- Job: closes the feedback room at the rear of a servo motor, and comes off when the battery is changed.
- Datum: the joint face and the shaft axis.
- It fits a housing with a 99 mm bore, 6.5 deep, and an outside of about 104 at the joint. Four M4 threads, 10 deep, lie at (±30, ±44.5).
- A battery strap reaches 4.2 mm behind the joint face, within 43 mm of the axis. It must not be touched.
- An O-ring of 1.5 mm cord and 96 bore is in stock for the joint.
- No load but handling. Coolant spray, IP65, up to 100 °C.
- Needed: 6,000 a year.

The cover must seal on a bore, clear the strap and open again after years of coolant. It is die cast in A380; only the spigot, its groove and the joint face are turned, and the screw holes drilled.

The spigot is 98.92 across and 5.5 long. Its groove floor of 96.7 squeezes the 1.5 mm cord to 1.15 mm, 23%. The cover is 7.5 deep with a 2.5 mm face, so the inside lies 5 mm behind the joint and clears the strap by 0.8 mm.

Four lugs, 4 mm thick, take the M4 screws outside the O-ring. A low head of 2.8 mm then stays 0.7 mm below the rear face. Two notches at the joint, 8 wide and 1.5 deep, take a screwdriver, because the O-ring holds the spigot fast. There are also 24 small notches round the bevelled rim.

The model, in build123d:

```python
"""Rear cover."""

import functools
import math
from build123d import *

CLEARANCE = {3: 3.4, 4: 4.5, 5: 5.5}
STOCK = 0.5                                     # on the machined faces of die castings
DRAFT_IN = 3
LEAD_IN = 0.5
SPIGOT_PLAY = 0.04
CORD_GROOVE_W = 2
CORD_GROOVE_DEPTH = 1.15
GROOVE_FROM = 2                                         # O-ring groove from a spigot's root
LUG_X = 30
LUG_Y = 44.5
RIB_LEAN = 60
RIB_FOOT = 10
COVER_SCREWS = [(i * LUG_X, j * LUG_Y) for i in (-1, 1) for j in (-1, 1)]
COVER_REGISTER_D, COVER_SPIGOT_L, COVER_SPIGOT_BORE = 99, 5.5, 92
COVER_D, COVER_RIM, COVER_DEPTH, COVER_WALL = 104.6, 3.5, 7.5, 2.5
BEVEL_D, COVER_FACE_D, COVER_LUG_T, COVER_LUG_R = 103, 97, 4, 4.5
NOTCHES, NOTCH_W, NOTCH_TO_D = 24, 2, 96
PRY_W, PRY_DEPTH = 8, 1.5               # a notch for a screwdriver above and below, at the joint


def polar(radius, degrees):
    return radius * math.cos(math.radians(degrees)), radius * math.sin(math.radians(degrees))


def chamfered(corners):
    """Corners (diameter, z) of a turned outline; a third number is that corner's chamfer."""
    points = []
    for k, (d, z, *size) in enumerate(corners):
        if not size:
            points.append((d, z))
            continue
        for other in (corners[k - 1], corners[(k + 1) % len(corners)]):
            way = Vector((other[0] - d) / 2, other[1] - z).normalized() * size[0]
            points.append((d + 2 * way.X, z + way.Y))
    return [p for p, before in zip(points, [None, *points]) if not before or math.dist(p, before) > 1e-6]


def polygon(corners, plane=Plane.XY):
    """A sketch through corners (x, y); a third number is that corner's radius."""
    with BuildSketch() as sketch:
        points = [corner[:2] for corner in corners]
        clockwise = sum(a[0] * b[1] - b[0] * a[1] for a, b in zip(points, points[1:] + points[:1])) < 0
        Polygon(*(points[::-1] if clockwise else points), align=None)
        for x, y, *radius in corners:
            if radius:
                fillet(sketch.vertices().sort_by_distance((x, y, 0))[0], radius[0])
    return plane * sketch.sketch


def turned(corners):
    """Half section of a turned shape."""
    return polygon([(d / 2, z) for d, z in chamfered(corners)], Plane.XZ)


def moulded(corners):
    """Half section of a cast or moulded shape; a third number is that corner's radius."""
    return polygon([(d / 2, z, *radius) for d, z, *radius in corners], Plane.XZ)


def ring(bore, outside, z0, z1):
    return turned([(bore, z0), (outside, z0), (outside, z1), (bore, z1)])


def faced(profile, beyond):
    """What a turning tool clears: all between its profile and the height beyond."""
    return turned([(profile[0][0], beyond), *profile, (profile[-1][0], beyond)])


def spigot_groove(diameter, root, way):
    """O-ring groove on a spigot that stands from root along way (1 or -1): floor diameter, from, to."""
    ends = root + way * GROOVE_FROM, root + way * (GROOVE_FROM + CORD_GROOVE_W)
    return diameter - 2 * CORD_GROOVE_DEPTH, min(ends), max(ends)


def rib_plan(radius):
    """The four screw lugs in plan: round on top, with an upright outer flank and an inner one that leans into the round rim."""
    x, y = polar(radius, 90 + RIB_LEAN)
    foot_x, foot_y = polar(RIB_FOOT, 180 + RIB_LEAN)
    with BuildSketch() as plan:
        with Locations((LUG_X, LUG_Y)):
            Circle(radius)
            add(polygon([(radius, 0), (x, y), (x + foot_x, y + foot_y), (radius, -RIB_FOOT)]))
        mirror(about=Plane.YZ)
        mirror(about=Plane.XZ)
    return plan.sketch


COVER_SPIGOT_D = COVER_REGISTER_D - 2 * SPIGOT_PLAY
COVER_FACE = [(COVER_SPIGOT_BORE - 2, COVER_SPIGOT_L), (COVER_SPIGOT_D, COVER_SPIGOT_L, LEAD_IN), (COVER_SPIGOT_D, 0), (122, 0)]
COVER_GROOVE = spigot_groove(COVER_REGISTER_D, 0, 1)


def pry_notches():
    with BuildPart() as notches:
        with BuildSketch(Plane.XY.offset(STOCK)):
            with PolarLocations(COVER_REGISTER_D / 2 + 0.7 + PRY_W / 2, 2, 90):
                RectangleRounded(PRY_W, PRY_W, 1)
        extrude(amount=-STOCK - PRY_DEPTH, taper=2 * DRAFT_IN)
    return notches.part


@functools.cache
def rear_cover_casting():
    top, floor = COVER_SPIGOT_L + STOCK, COVER_WALL - COVER_DEPTH
    with BuildPart() as cover:
        revolve(moulded([(0, -COVER_DEPTH), (COVER_FACE_D, -COVER_DEPTH, 1), (BEVEL_D, -COVER_RIM - 0.3), (COVER_D - 0.3, -COVER_RIM), (COVER_D, STOCK),
                         (COVER_REGISTER_D + 1.3, STOCK), (COVER_REGISTER_D + 0.7, top), (0, top)]), Axis.Z)
        # notches round the bevel
        with BuildSketch(Plane.XY.offset(-COVER_RIM - 0.5)):
            with PolarLocations(NOTCH_TO_D / 2 + 4, NOTCHES):
                Rectangle(7, NOTCH_W)
        extrude(amount=-COVER_DEPTH, taper=-DRAFT_IN * 2, mode=Mode.SUBTRACT)
        extrude(Plane.XY.offset(STOCK) * rib_plan(COVER_LUG_R), -COVER_LUG_T - STOCK, taper=DRAFT_IN)
        with BuildSketch(Plane.XY.offset(-COVER_LUG_T)):
            with Locations(COVER_SCREWS):
                Circle(4)
        extrude(amount=-COVER_DEPTH, taper=-DRAFT_IN * 2, mode=Mode.SUBTRACT)
        revolve(moulded([(0, floor), (COVER_SPIGOT_BORE - 1.2, floor, 2), (COVER_SPIGOT_BORE, top), (0, top)]), Axis.Z, mode=Mode.SUBTRACT)
        add(pry_notches(), mode=Mode.SUBTRACT)
    return cover.part


with BuildPart() as cover:
    add(rear_cover_casting())
    for cut in (faced(COVER_FACE, 10), ring(COVER_GROOVE[0], COVER_REGISTER_D + 1, *COVER_GROOVE[1:])):
        revolve(cut, Axis.Z, mode=Mode.SUBTRACT)
    with Locations(COVER_SCREWS):
        Hole(CLEARANCE[4] / 2)

result = cover.part
```
